Installers must be able to read a valve's rating while it is clamped in the pipe, so a small plate goes on the flat pad of its neck. The pad's flat is about 27 mm wide and 28 mm high, with two holes on its horizontal centreline, 10 mm either side of the middle, for 2 mm grooved pins that measure 2.15 mm over their ridges and have 3.5 mm heads. The plate carries no load but lives in damp plant rooms and is handled by fitters. Plan for 10,000 a year.

A 25 mm square uses nearly all of the pad and leaves about 1 mm round it, so no edge overhangs where a glove could catch it. Corners of 1.5 mm radius serve the same end.

The two holes sit at ±10 mm, on the pad's own holes. At 2.3 mm they clear the pins' ridges, and the 3.5 mm heads still cover them by 0.6 mm all round. Between hole and edge remain 1.35 mm, more than twice the thickness, so the strip does not tear when pierced.

The material is aluminium 1050-H14, 0.5 mm thick. It does not rust, marks easily and lies flat under two pins. Holes and outline are cut in one stroke of a compound die, which keeps them true to each other, and there are no bends.

A blank plate would tell no rating, so DN80 PN16 is laser-engraved on its front before it is pinned on, 0.05 mm deep and in characters about 4 mm high; ink would rub off under the fitters' hands. In one line it would be about 28 mm long, more than the plate's width. It therefore stands in two lines of about 12 mm, one above the pins' heads and one below, more than 1 mm clear of them.

The part in OpenSCAD (millimetres):

```openscad
// Nameplate.

$fn = 96;

plate_w = 25;
plate_t = 0.5;
plate_r = 1.5;
plate_hole_d = 2.3;
rivet_x = [-10, 10];
// Characters 4 mm high, each one path of the laser about its own middle.
letter_d = [[-1, -1.8], [-1, 1.8], [0.2, 1.8], [1, 1], [1, -1], [0.2, -1.8], [-1, -1.8]];
letter_n = [[-1, -1.8], [-1, 1.8], [1, -1.8], [1, 1.8]];
letter_p = [[-1, -1.8], [-1, 1.8], [1, 1.8], [1, 0], [-1, 0]];
digit_0 = [[-1, -1.8], [-1, 1.8], [1, 1.8], [1, -1.8], [-1, -1.8]];
digit_1 = [[-0.6, 1.2], [0, 1.8], [0, -1.8]];
digit_6 = [[1, 1.8], [-1, 1.8], [-1, -1.8], [1, -1.8], [1, 0], [-1, 0]];
digit_8 = [[-1, 0], [1, 0], [1, 1.8], [-1, 1.8], [-1, -1.8], [1, -1.8], [1, 0]];
rating = [[[letter_d, letter_n, digit_8, digit_0], 5],
          [[letter_p, letter_n, digit_1, digit_6], -5]];  // each line and its place above the middle
rating_pitch = 3.2;
rating_stroke = 0.4;
rating_depth = 0.05;

module blank() {
    linear_extrude(plate_t)
        difference() {
            offset(r = plate_r)
                square(plate_w - 2 * plate_r, center = true);
            for (x = rivet_x)
                translate([x, 0])
                    circle(d = plate_hole_d);
        }
}

module engraving() {
    translate([0, 0, plate_t - rating_depth])
        linear_extrude(plate_t)
            for (line = rating)
                for (i = [0:3])
                    for (k = [1:len(line[0][i]) - 1])
                        translate([rating_pitch * (i - 1.5), line[1]])
                            hull()
                                for (point = [line[0][i][k - 1], line[0][i][k]])
                                    translate(point)
                                        square(rating_stroke, center = true);
}

module plate() {
    difference() {
        blank();
        engraving();
    }
}

plate();
```
